- Ends the chain of three AA cells in a toy and passes the current to a soldered lead.
- Datum: the battery bay's floor. The cell's axis lies 7.3 above it, and the bay is 15.3 deep.
- The floor is 1.3 thick, with two slots of 2.2 × 0.4, centred 4.5 to each side of the cell's axis. The space behind it is free for 5 mm.
- Along the bay's end wall there are 14 mm for this piece.
- One of the two meets a cell's plus button. The other carries a soldered coil spring, 4.4 inside, that presses on the minus end.
- Cell force 5 to 6.6 N; current 0.35 A, at most 1 A.
- Must stay put when cells are changed, and resist tarnish.
- Needed: 400,000 a year.

At 400,000 a year this is a stamping from 0.3 mm steel strip, nickel plated for contact and solder. The end wall backs it, so the plate needn't be a spring itself: it is a flat 12 × 14 mm.

A pip 0.7 mm high stands on the cell's axis, 7.3 mm over the floor. It is 2.8 mm across at the top, to meet the plus button, and 4.2 at its root, which centres a spring of 4.4 bore. So one shape serves both ends of the chain.

Two legs, 2 mm wide, pass through the floor's slots. One is folded flat behind the floor with a bend radius of 0.15 mm and holds the plate down. The other stays straight at 5 mm, which leaves 3.7 behind the floor for the lead.

The model, in build123d:

```python
"""Terminal. Its longer leg stays straight, and takes the lead."""

import math
from build123d import *

BAY_Y = 15.2
BAY_WALL = 1.3
CELL_PITCH = 14.9
CELL_Y = 22.5
STRIP, CONTACT_H, CONTACT_LEG, PIP_D, PIP_H = 0.3, 14, 2, 2.8, 0.7
BRIDGE_W, TERMINAL_W, CONTACT_TOE, CONTACT_TAIL, CONTACT_NOTCH, FOLD_R = 28, 12, 3.8, 5, 0.5, 0.15


def oblong(x0, x1, z0, z1):
    return [(x0, z0), (x1, z0), (x1, z1), (x0, z1)]


def around(point, wide, high):
    return oblong(point[0] - wide / 2, point[0] + wide / 2, point[1] - high / 2, point[1] + high / 2)


def contact_leg_x(wide):
    return (wide - CONTACT_LEG) / 2 - CONTACT_NOTCH


def contact_pips(wide):
    return [(x, CELL_Y - BAY_Y) for x in ([-CELL_PITCH / 2, CELL_PITCH / 2] if wide == BRIDGE_W else [0])]


def contact_outline(wide, legs):
    """The plate, with its two legs of these lengths."""
    edge, x, half = wide / 2, contact_leg_x(wide), CONTACT_LEG / 2
    return [(edge, 0), (edge, CONTACT_H), (-edge, CONTACT_H), (-edge, 0), *(p for mid, long in zip((-x, x), legs) for p in ((mid - half, 0), (mid - half, -long), (mid + half, -long), (mid + half, 0)))]


wide = TERMINAL_W
legs = (CONTACT_TOE, CONTACT_TAIL)
folded = (-1,)

pip, root = Solid.make_cone(PIP_D / 2 + PIP_H, PIP_D / 2, PIP_H), BAY_WALL - FOLD_R + 0.02
hinge = Axis((0, -root, STRIP + FOLD_R), (-1, 0, 0))
with BuildPart() as plate:
    with BuildSketch():
        Polygon(*contact_outline(wide, [root if s in folded else long for s, long in zip((-1, 1), legs)]), align=None)
    extrude(amount=STRIP)
    add([pip.moved(Pos(x, y, STRIP)) for x, y in contact_pips(wide)])
    add([pip.moved(Pos(x, y, 0)) for x, y in contact_pips(wide)], mode=Mode.SUBTRACT)
    for s in folded:
        end = Face(Wire.make_polygon([(x, -root, z) for x, z in around((s * contact_leg_x(wide), STRIP / 2), CONTACT_LEG, STRIP)]))
        add([Solid.revolve(end, 90, hinge), Solid.extrude(end, (0, root + math.pi / 2 * (FOLD_R + STRIP / 2) - CONTACT_TOE, 0)).rotate(hinge, 90)])

result = plate.part
```
